- Leads 13 cables and a vacuum hose, a bundle 42 mm across, up through the middle of a greased gear drive, and keeps the grease away from them.
- Datum: underside of the fixed gear case. Its floor is 23 mm thick, with a 58 mm bore that must hold the tube upright and grease-tight.
- A gear wheel with a 64 mm bore turns round the tube between 34 and 54 mm.
- A lip seal for a 60 mm shaft sits in the turning output between 145 and 153 mm and must run on the tube, at up to 160° a second.
- A turning plate with a 72 mm hole for the cables begins at 157 mm.
- The cables twist by 160° each way and must not chafe.
- One per robot, 200 a year.

The lip seal fixes the outside at 60 mm, which clears the turning wheel by 2 mm all round. A 52 mm bore leaves 10 mm more than the bundle needs, so the cables can twist freely.

Drawn 6061 tube is close to this shape already, and turning it gives a true surface for the seal. The lip moves at only 2.8 rad/s × 30 mm = 84 mm/s, so anodised aluminium is enough and no steel sleeve is needed.

The lowest 23 mm is turned down to 58.09 mm and pressed into the case floor. That interference both holds the tube and keeps the grease in. The step up to 60 mm lands on the floor and sets the height. The top ends at 157 mm, 4 mm past the seal. The seal goes on from above, and a relaxed lip for a 60 mm shaft can be smaller than 58.5 mm, so it could catch on the edge that a short 0.75 mm chamfer leaves. The outside is therefore chamfered down to 56 mm over the whole top 4 mm, which leads the lip on and leaves the surface under the seal at its full 60 mm. Both ends of the bore are chamfered by 1 mm to protect the cables.

CAD program (build123d, mm):

```python
"""Cable tube."""

from build123d import *

GEARCASE_Z = 758
GEARCASE_FLOOR = 23
TUBE_D = 60
TUBE_BORE = 52
TUBE_SEAT_D = 58
FOOT_PLATE_Z0 = 915


def outline(points, radius=0, plane=Plane.XY):
    with BuildSketch(plane) as sketch:
        Polygon(*points, align=None)
        if radius:
            fillet(sketch.vertices(), radius)
    return sketch.sketch


def turned(*points):
    """The half section of a round piece, as (diameter, z) points."""
    return outline([(d / 2, z) for d, z in points], plane=Plane.XZ)


top, seat = FOOT_PLATE_Z0 - GEARCASE_Z, TUBE_SEAT_D + 0.09
with BuildPart() as part:
    revolve(turned((TUBE_BORE + 2, 0), (seat - 1, 0), (seat, 1.5), (seat, GEARCASE_FLOOR), (TUBE_D, GEARCASE_FLOOR), (TUBE_D, top - 4), (TUBE_D - 4, top), (TUBE_BORE + 2, top),  # the long outside chamfer leads the seal's lip on
                   (TUBE_BORE, top - 1), (TUBE_BORE, 1)), Axis.Z)

result = part.part
```
